The left aileron's servo should come out of the drone's wing together with the cover of its bay. Design that cover.

Datum is the cover's middle, at the wing's lower surface. The seat is 66.6 mm along the span by 59.6 mm along the chord and 2.4 mm deep; inside it is a clear opening of 48 x 55 mm. M3 countersunk screws go on 57 x 45 mm. The outer face must follow the slightly curved wing.

The servo lies along the span, level with the wing's chord plane. The cover and its seat lean 4.9° to that plane, front edge lower; the places of servo, arm and rod are measured along the chord plane and square to it. The servo's case is 35.5 mm along the chord and, like its lugs, 15 mm high. The two lugs have M3 holes 43 mm apart, centred on the datum and 14 mm inside it. The lugs bear on a plane 2 mm outboard of the datum. The arm, 3 mm thick and 7 mm wide, turns 17.5 mm outboard and 8.75 mm forward of it, about an axis at the lugs' height, and swings 20° each way through the cover.

Peak torque is 2.4 N m on a 28 mm arm, whose rod runs 23 mm outboard of the datum. Outdoors. 60 a year.

Cover and servo bracket become one printed part, so once the rod is off, four screws release the whole drive. Nylon powder printing gives the curved outer face and the posts together, and it is painted with the wing.

The plate is 66 x 59 x 2.4 mm, thickened to about 3.5 mm over the opening. Two posts stand 36 mm apart, which leaves 0.25 mm at each end of the servo's case. Each is 6 mm thick and 7.5 mm wide, with a 3.4 mm hole for a through screw.

At peak torque the rod pulls 2.4 / 0.028 = 86 N. Each post bends under 43 N. As the cover leans, the front post is the taller: its hole is about 12 mm above the plate, which gives some 9 MPa. The rod runs 24 mm outboard of the posts' middle, which twists the pair and adds about 13. PA12 takes around 45.

The posts' feet set the plate's thickness over the opening. At 1.6 mm the front post's hole would be 14 mm above the plate, and its foot would hand over 43 x 14 = 600 N mm, mostly on the side towards the other post. Over a strip some 20 mm wide that is 600 x 6 / (20 x 1.6²) = 70 MPa, before the twist. At 3.5 mm the foot hands over 43 x 12 = 520 N mm, which gives 520 x 6 / (20 x 3.5²) = 13 MPa. The twist puts 86 x 24 / 43 = 48 N sideways on each post, which adds 48 x 12 x 6 / (20 x 3.5²) = 14 MPa; the plate stays below PA12's 45. The thicker part stays 0.3 mm inside the opening's edge, and leaves 0.8 mm under the servo's rear lug.

The arm's slot is 4.4 x 24 mm. At 20° the arm's edge comes 9.4 mm ahead of the slot's centre or 8.8 mm behind it, as the cover leans, so 2.6 mm remains at the front end and 3.2 mm at the rear.

The model, in CadQuery:

```python
"""Left aileron servo cover. From the datum x runs outboard until the mirror at the end, and inboard after it; y runs forward along the leaning cover, and z into the wing."""

import math
import cadquery as cq

RIM = 0.09  # half the glue line between an upper and a lower skin
SEAM = 0.3  # how far the plate's thicker part stays inside the opening's edge
TRIM_R = 3  # the plate's corner radius
M3_CLEAR = 3.4
COVER_T = 2.4
PLATE_T = 3.5  # over the opening, where the posts stand
SUNK_HEAD_D = 6.72
JOINT_X, TIP_X = 770, 2030
JOINT_CHORD, TIP_CHORD = 329, 218
WING_FOIL = {1: (0.055, 0.76, 0.135, 0.18), -1: (0.04, 0.72, 0.075, 0.05)}  # nose height, crown place and height in chords, slope of the rear wedge
EDGE = 0.35  # each skin's thickness at the trailing edge
FLAP = 65
AILERON_X = 1485
SERVO_Y = 62
SERVO_Z = -6
SERVO_L = 35.5
SERVO_SHAFT = 9
SERVO_HOLES = 43
SERVO_TOP = 6
SERVO_FLANGE = 10
SERVO_POST = 6
BAY_X = 18
BAY = (48, 55)
BAY_COVER = (66, 59)
BAY_SCREWS = (57, 45)


def bar(d, start, end):
    way = cq.Vector(*end) - cq.Vector(*start)
    return cq.Solid.makeCylinder(d / 2, way.Length, cq.Vector(*start), way)


def block(x0, x1, y0, y1, z0, z1):
    return cq.Solid.makeBox(abs(x1 - x0), abs(y1 - y0), abs(z1 - z0), cq.Vector(min(x0, x1), min(y0, y1), min(z0, z1)))


def chord_at(x):
    return JOINT_CHORD + (TIP_CHORD - JOINT_CHORD) * (x - JOINT_X) / (TIP_X - JOINT_X)


def wedge(foil, side, y):
    """Height of the flat rear part of an aerofoil."""
    return side * (RIM + EDGE + foil[side][3] * y)


def poles(foil, chord, side):
    """Control points (y, z) of one side of an aerofoil, from its nose to the wedge."""
    nose, crown_at, crown, _ = foil[side]
    front = [(chord, side * RIM), (chord, side * nose * chord), (crown_at * chord, side * crown * chord)]
    return front + [(y, wedge(foil, side, y)) for y in (0.45 * chord, FLAP + 5)]


def blend(points, shares):
    """Control points merged pair by pair, once for each share."""
    for t in shares:
        points = [(a[0] + (b[0] - a[0]) * t, a[1] + (b[1] - a[1]) * t) for a, b in zip(points, points[1:])]
    return points[0]


def foil_t(points, y):
    """How far along one side of an aerofoil y lies."""
    low, high = 0, 1
    for _ in range(30):
        t = (low + high) / 2
        low, high = (t, high) if blend(points, [t] * 4)[0] > y else (low, t)
    return t


def foil_z(foil, chord, side, y):
    """Height of an aerofoil at y."""
    points = poles(foil, chord, side)
    return blend(points, [foil_t(points, y)] * 4)[1]


def centred(size, radius=TRIM_R, play=0):
    """A window with round corners."""
    return cq.Sketch().rect(size[0] + 2 * play, size[1] + 2 * play).vertices().fillet(radius + play)


def bay_place(foil, chord, y):
    """The cover's middle, seen from the hinge."""
    rear, front = (foil_z(foil, chord, -1, FLAP + y + end * BAY_COVER[1] / 2) - wedge(foil, 1, FLAP) for end in (-1, 1))
    lean = math.degrees(math.atan((front - rear) / BAY_COVER[1]))
    return cq.Location(cq.Vector(0, y, (rear + front) / 2), cq.Vector(1, 0, 0), lean)


def bay_room(foil, chord):
    """The wing around the bay, cut square at the hinge."""
    upper, lower = ([(chord, 0), *poles(foil, chord, side)[1:]] for side in (1, -1))
    return (
        cq.Workplane("YZ", origin=(-50, -FLAP, -wedge(foil, 1, FLAP)))
        .bezier(upper)
        .lineTo(FLAP, wedge(foil, 1, FLAP))
        .lineTo(FLAP, wedge(foil, -1, FLAP))
        .lineTo(*lower[-1])
        .bezier(lower[::-1])
        .wire()
        .extrude(100)
        .val()
    )


foil = WING_FOIL
chord = chord_at(AILERON_X - BAY_X)

# a servo's middle, ahead of the hinge: its case points aft in the wing
y = SERVO_Y - (SERVO_L / 2 - SERVO_SHAFT)
x = BAY_X - SERVO_TOP - SERVO_FLANGE
back = bay_place(foil, chord, y).inverse

cover = cq.Workplane("XY", origin=(0, 0, COVER_T)).placeSketch(centred(BAY_COVER)).extrude(-5)
plate = cq.Workplane("XY", origin=(0, 0, PLATE_T)).placeSketch(centred(BAY, play=-SEAM)).extrude(-5)
cover = cover.union(plate)

for end in (1, -1):
    post = block(x, x - SERVO_POST, y + end * (SERVO_L / 2 + 0.25), y + end * (SERVO_HOLES / 2 + 4), -30, SERVO_Z + 5)
    hole = bar(M3_CLEAR, (x, y + end * SERVO_HOLES / 2, SERVO_Z), (x - SERVO_POST, y + end * SERVO_HOLES / 2, SERVO_Z))
    cover = cover.union(post.moved(back)).cut(hole.moved(back))

cover = cover.intersect(bay_room(foil, chord).moved(back))
cover = cover.cut(block(BAY_X - 2.7, BAY_X + 1.7, SERVO_Y - 12, SERVO_Y + 12, -30, 0).moved(back))

# for M3 screws whose heads lie at z = 0
sink = cq.Solid.makeCone(
    M3_CLEAR / 2,
    SUNK_HEAD_D / 2 + 1,
    (SUNK_HEAD_D - M3_CLEAR) / 2 + 1,
    cq.Vector(0, 0, (M3_CLEAR - SUNK_HEAD_D) / 2),
)
screw = sink.fuse(bar(M3_CLEAR, (0, 0, 0), (0, 0, -5)))
outward = cq.Location(cq.Vector(0, 0, 0), cq.Vector(1, 0, 0), 180)
screws = cq.Workplane("XY").rarray(*BAY_SCREWS, 2, 2).eachpoint(lambda place: screw.moved(place * outward))
cover = cover.cut(screws)

result = cover.mirror("YZ")
```
